This lid closes a sweeper's electronics compartment and carries its controls. A removable bin slides over it.

Datum: centre line over the drive axle, x forward, y left, mm.

- It seats on wall edges, all at one height: side plates y ±205 to 208, a bulkhead x −56 to −54.1, and a rear wall of outer radius 308 about x −15.
- Bin runners stand at y ±208, above the edges.
- The bin's deck is 5.3 above the edges. Its window, x −252 to −100 and y ±86, leaves the buttons and the screen's picture open.
- M3 threads in a rim below: (−62, ±68.3), (−62, ±199), (−150, ±199), (−236, ±199), (−306.9, ±72.8).
- A 3 mm foam gasket lies on that rim, 2 below the edges; the lid squeezes it to 2 mm.
- Screen body 92 × 164 at x −203.5, under a 104 × 180 glass.
- Buttons at x −121: 22 mm at y 52 and 0, 19 mm at y −52.
- Button push: 50 N.
- It must be removable for service.

The lid has to be flat, stiff and thin, because screw heads must also fit below the bin. Aluminium sheet of 2.28 mm leaves 3 mm under the deck, and an M3 button head takes 1.7 of that. It is laser cut and powder coated.

It drops in between the runners with 1 mm to spare each side and still seats on 2 mm of each side plate. Front and rear edges follow the outer faces of the walls.

The screen opening is 93 × 165 mm, half a millimetre clear all round, and the glass covers its edge. The button holes have 0.3 mm of play. At the middle button about 80 mm of metal remains. Taken as a beam over the 398 mm between side screws, 50 N gives 71 MPa, well under the alloy's yield of about 190, even without the bulkhead's support 65 mm ahead. Ten 3.4 mm holes match the rim.

The part in OpenSCAD (millimetres):

```openscad
// Tail lid. Seats on the edges of the tail's walls.

$fn = 96;

STEEL_THIN = 1.21;
STEEL_MID = 1.9;
STEEL_THICK = 3.04;
ALU_THICK = 2.28;
CLEAR_M3 = 3.4;  // clearance hole
SIDES = [1, -1];  // left, right
DRUM_R = 325;
BIN_X = -15;  // the bin's axis: the gap between the halves
SIDE_IN = 205;
SIDE_OUT = SIDE_IN + STEEL_THICK;
BULKHEAD_X = -56;
TAIL_R = 308;
LID_PLAY = 1;  // each side, of the lid that drops in between the bin runners
RIM_W = 12;
SCREEN_X = -203.5;
SCREEN_BODY = [92, 164];
BUTTON_X = -121;
BUTTON_PITCH = 52;
BUTTONS = [[BUTTON_PITCH, 22], [0, 22], [-BUTTON_PITCH, 19]];  // y and thread: start, stop, power

function polar(radius, degrees) = radius * [cos(degrees), sin(degrees)];

LID_SCREWS = [
    for (s = SIDES, p = [
        [BULKHEAD_X - RIM_W / 2, SIDE_IN / 3],
        for (x = [BULKHEAD_X - RIM_W / 2, -150, -236]) [x, SIDE_IN - RIM_W / 2],
        [BIN_X, 0] + polar(TAIL_R - STEEL_THIN - RIM_W / 2, 166)
    ]) [p[0], s * p[1]]
];

module rounded_rectangle(size, r) {
    offset(r = r)
        square([size[0] - 2 * r, size[1] - 2 * r], center = true);
}

module outline() {
    intersection() {
        translate([BIN_X, 0])
            circle(TAIL_R, $fn = 720);
        translate([BULKHEAD_X + STEEL_MID - DRUM_R, -(SIDE_OUT - LID_PLAY)])
            square([DRUM_R, 2 * (SIDE_OUT - LID_PLAY)]);
    }
}

translate([0, 0, -ALU_THICK])
    linear_extrude(height = ALU_THICK)
        difference() {
            outline();
            translate([SCREEN_X, 0])
                rounded_rectangle([SCREEN_BODY[0] + 1, SCREEN_BODY[1] + 1], 2);
            for (b = BUTTONS)
                translate([BUTTON_X, b[0]])
                    circle(b[1] / 2 + 0.15);
            for (p = LID_SCREWS)
                translate(p)
                    circle(CLEAR_M3 / 2);
        }
```
